This rod connects the spring piston of a robot's balancer to the eye that pulls on the arm. The pull swings between 18 and 30 kN with each move, for the life of the robot.

Measure from the piston's back face. The piston is 25 mm thick and threaded M27×2 right through. The eye's pin lies at 622 mm. Its shank ends at 492 mm and has an M36×2 thread, 50 mm deep. The eye must be turned until it is parallel to the pin, then locked by a nut 18 mm high.

In between, the rod slides through a greased 40 mm bronze bush and a wiper. In work, everything from 240 to 468 mm passes through them. When the pin is drawn, the springs pull the rod in until the lock nut lands on the bush, so the nut has to be larger than the rod and sit at 474 mm. Dust reaches the outer end. One per robot, 200 a year.

A varying pull is hard on threads, so the piston joint is preloaded. The rod has a shoulder that is tightened against the piston to about 80 kN, well above the 30 kN it has to carry. At the relief groove, 23.8 mm across, that is 180 MPa, which suits 42CrMo4. Two flats, 36 mm apart and 20 mm long, take the spanner just above the piston.

The sliding part is 39.94 mm in diameter and runs from 25 to 469 mm, so bush and wiper always stand on smooth surface. It is ground centreless and hard chromed 10 µm thick, against wear and dust.

The M36×2 end carries both nut and eye. It reaches 536 mm, which puts 44 mm of thread in the eye and leaves 6 mm for lining it up. A groove behind this thread lets the nut run down to its place.

The ends are turned on drawn bar. Overall length is 536 mm.

The model, in CadQuery:

```python
"""Balancer rod."""

import cadquery as cq

PISTON_THICK = 25
PISTON_TO_EYE = 622
EYE_SHANK = 130
PULL_ROD = 40
PISTON_THREAD, EYE_THREAD, EYE_NUT = 27, 36, (55, 18)
EYE_NUT_AT = PISTON_TO_EYE - EYE_SHANK - EYE_NUT[1]


def balancer_rod_section():
    """It is tightened into the piston by its flats, to 80 kN; the eye is lined up, and then locked by its nut."""
    rod, stud, tip, neck = PULL_ROD / 2 - 0.03, PISTON_THREAD / 2, EYE_THREAD / 2, EYE_NUT_AT - 5
    end = EYE_NUT_AT + EYE_NUT[1] + 44
    return [
        (0, 0),
        (stud - 1.5, 0),
        (stud, 1.5),
        (stud, PISTON_THICK - 4),
        (stud - 1.6, PISTON_THICK - 4),
        (stud - 1.6, PISTON_THICK),
        (rod - 0.5, PISTON_THICK),
        (rod, PISTON_THICK + 0.5),
        (rod, neck - 1),
        (rod - 1, neck),
        (tip - 1.6, neck),
        (tip - 1.6, neck + 4),
        (tip, neck + 4),
        (tip, end - 1.5),
        (tip - 1.5, end),
        (0, end),
    ]


rod = cq.Workplane("XZ").polyline(balancer_rod_section()).close().revolve(360, (0, 0, 0), (0, 1, 0))

# flats, 36 across
ROD_FLATS = (
    cq.Workplane("XY", origin=(0, 0, PISTON_THICK + 30))
    .pushPoints([(0, -19.5), (0, 19.5)])
    .box(PULL_ROD, 3, 20)
)

result = rod.cut(ROD_FLATS)
```
